Inside a lock's plug, small sliders read a track in the key and decide whether a locking bar may sink. Design the one for the track's inner lane. Datum: plug axis, y across, z up, mm. It moves along y in a pocket 7.55 long, centred on y 0, and 1.65 wide, with its floor at z 1.85 and open at the top to a Ø13 bore. A 1.65 wide window in the floor leads to the key, whose face is at z 1.25. The track is 1.5 wide with its floor at z 0.7, centred on y −0.2 in the inner lane or −1.1 in the outer. The bar, 1.5 wide on y 0, must sink from z 4.01 to 3.5 in the inner lane and be stopped in the outer. Forced with a wrong key, it presses with about 640 N. Nothing springs the slider down. Greased; 400,000 a year, two per cylinder.

Peg, gate and horns on a piece 6.5 mm long call for metal injection moulding. I use 420 stainless and harden it.

The body is 6.5 x 1.5 mm, giving 1.05 mm of travel for lanes 0.9 mm apart. A Ø1.3 peg, 1.1 mm long and 0.65 mm off the middle, dips 0.5 mm into the track. The gate is 2.1 mm wide and 0.65 mm deep, 0.45 mm off the middle, so it lies under the bar when the peg is in the inner lane; its floor is then 0.3 mm below the bar.

In the outer lane the bar lands on the body's top at z 3.85 and stops 0.35 mm short. The overlap is 0.6 x 1.5 mm, so 640 N gives about 710 MPa: hence the hardening.

With no spring, something must keep the peg down. Two horns, 3 mm apart, rise past the bar and follow the bore's curve at both ends of travel.

The part in FreeCAD (millimetres):

```python
"""Side slider A, for the inner lane.

X runs along the brief's y, from the slider's middle, which stands at y 0.45 in the inner lane.
Z runs up from the pocket's floor, the brief's z 1.85.
"""

import FreeCAD as App
import Part
from FreeCAD import Vector

BORE_D = 13
SIDE_T, SIDE_SLOT_W = 1.5, 1.65  # of sliders and bar alike
SIDE_L, SIDE_H, SIDE_Z = 6.5, 2, 1.85  # a slider's length, its height beside the gate, and the floor that it runs on
PEG_D, PEG_L, GATE_W, GATE_DEPTH = 1.3, 1.1, 2.1, 0.65
PLUG_D = BORE_D - 0.05
KEY_OFFSET = 2
TRACK_Y = -2.65
TRACK_SWING = 0.45
LANES = {1: TRACK_SWING, 2: -TRACK_SWING}
PEG_Y = KEY_OFFSET + TRACK_Y
SIDE_TRAVEL = 2 * TRACK_SWING + SIDE_SLOT_W - SIDE_T
lane = 1

r = SIDE_T / 2
x_end = SIDE_L / 2 - r
outline = Part.Wire([
    Part.LineSegment(Vector(-x_end, -r, 0), Vector(x_end, -r, 0)).toShape(),
    Part.Arc(Vector(x_end, -r, 0), Vector(SIDE_L / 2, 0, 0), Vector(x_end, r, 0)).toShape(),
    Part.LineSegment(Vector(x_end, r, 0), Vector(-x_end, r, 0)).toShape(),
    Part.Arc(Vector(-x_end, r, 0), Vector(-SIDE_L / 2, 0, 0), Vector(-x_end, -r, 0)).toShape(),
])
slider = Part.Face(outline).extrude(Vector(0, 0, PLUG_D / 2))

# two horns reach up to the bore, which keeps the peg down in the track
for x in (SIDE_TRAVEL / 2, -SIDE_TRAVEL / 2):
    slider = slider.common(
        Part.makeCylinder(PLUG_D / 2, 2 * SIDE_T, Vector(x, -SIDE_T, -SIDE_Z), Vector(0, 1, 0))
    )
gap = GATE_W + 2 * TRACK_SWING
slider = slider.cut(Part.makeBox(gap, 2 * SIDE_T, PLUG_D, Vector(-gap / 2, -SIDE_T, SIDE_H)))

# the gate
slider = slider.cut(
    Part.makeBox(
        GATE_W, 2 * SIDE_T, 2 * GATE_DEPTH,
        Vector(-LANES[lane] - GATE_W / 2, -SIDE_T, SIDE_H - GATE_DEPTH),
    )
)

peg = Part.makeCylinder(PEG_D / 2, PEG_L, Vector(PEG_Y, 0, -PEG_L))

result = slider.fuse(peg).removeSplitter()
Part.show(result)
```
